Two round discs lie over the sealed deck of a hair dye mixer. Staff take them off to wash them, and spilt dye must not get through the deck while they are away, because mains parts lie below.

- Deck: 5 mm aluminium with an 8.00 mm hole for each support. There is 25 mm of free height underneath.
- The lower disc must lie 3 mm above the deck.
- The discs are 5 mm and 1.5 mm thick, with 5.5 mm holes, and are held by M5 × 12 screws from above.
- The supports stay in the deck when the screws come out, often and for years.
- Dye, peroxide, ammonia and water.
- Four per machine, 160 a year.

A through thread would be a leak, so the thread is blind. The screw passes 6.5 mm of discs and enters 5.5 mm. I tap 7 mm and drill 9.4 mm. Head and deck together are only 8 mm thick, so the shank has to go on below the deck: it is 10 mm long and leaves 3.6 mm under the full bore, of which the drill's point takes 1.3 mm. The 2.3 mm of solid metal that remains is tight.

The shank is 8.04 mm, a press in the 8.00 mm hole, and goes in with sealant. The 12 mm head sits on the deck and is 3 mm high, which sets the discs' height. Both ends have a 0.5 mm chamfer, the lower one to start the press.

303 stainless stands up to the dye, and to a thread that is used at every wash, as long as it is greased. The screws are stainless too and can seize in it dry, so they get a little grease each time they go back. It also turns freely, and the whole piece comes off one bar in the lathe.

The model, in FreeCAD:

```python
"""Disc spacer."""

import FreeCAD as App
import Part
from FreeCAD import Vector

LIGHT_GAP = 3
BOSS_D, BOSS_SHANK, BOSS_THREAD = 12, (8, 10), 7  # the disc's screws go into blind spacers, so the deck stays tight with the discs out
PIN_PRESS = 0.04
EDGE = 0.5
PITCH = {2.5: 0.45, 3: 0.5, 4: 0.7, 5: 0.8, 6: 1.0, 8: 1.25, 10: 1.5, 12: 1.75}


def hole(d, depth, top):
    return Part.makeCylinder(d / 2, depth, Vector(0, 0, top - depth))


def blind_thread(shape, d, depth, top):
    """A blind thread, drilled three pitches deeper."""
    shape = shape.cut(hole(d, depth, top))
    return shape.cut(hole(d - PITCH[d], depth + 3 * PITCH[d], top))


d, length = BOSS_SHANK
shank = Part.makeCylinder((d + PIN_PRESS) / 2, length, Vector(0, 0, -length))
boss = Part.makeCylinder(BOSS_D / 2, LIGHT_GAP)
spacer = shank.fuse(boss).removeSplitter()
ends = [e for e in spacer.Edges
        if abs(e.CenterOfMass.z + length) < 1e-4 or abs(e.CenterOfMass.z - LIGHT_GAP) < 1e-4]
spacer = spacer.makeChamfer(EDGE, ends)
spacer = blind_thread(spacer, 5, BOSS_THREAD, LIGHT_GAP)

result = spacer
Part.show(result)
```
